An autonomous truck looks at the ceiling with a camera in a head that must stand still above it. This post links the two: it starts on a foot plate 698 mm above the floor and ends under the head's floor plate at 1,200 mm. Both plates are flat, at least 98 mm wide, with a 50 mm hole in the middle through which a plugged cable passes. The head weighs less than 10 kg. People will grab it, so allow for 300 N sideways at its top, 776 mm above the foot. The halls are dry, and 500 trucks are built a year.

A round pipe is equally stiff in every direction and hides the cable. A stock size of S235, 76.1 mm across with a 3 mm wall, is sawn to 502 mm. Its 70 mm bore clears the 50 mm holes, and the plates stand out beyond it all round, which leaves room for a weld outside.

The grab makes 300 x 0.776 = 233 N m at the foot. The pipe's modulus is 12,100 mm3, so the stress is only 19 MPa. Stiffness matters more, since a swaying camera blurs the ceiling: under the same 300 N the pipe's upper end moves by about 0.25 mm.

There are no holes, slots or threads in it. The cable enters and leaves through the plates, so two square saw cuts are the whole of the work before welding and powder-coating.

The part in FreeCAD (millimetres):

```python
"""Mast."""

import FreeCAD as App
import Part
from FreeCAD import Vector

TOWER_TOP = 690
MAST_D = 76.1
MAST_WALL = 3
MAST_FOOT_T = 8
NAV_LOW = 1200


def make_mast():
    start = Vector(0, 0, TOWER_TOP + MAST_FOOT_T)
    length = NAV_LOW - start.z
    tube = Part.makeCylinder(MAST_D / 2, length, start)
    bore = Part.makeCylinder(MAST_D / 2 - MAST_WALL, length, start)
    return tube.cut(bore)


result = make_mast()
Part.show(result)
```
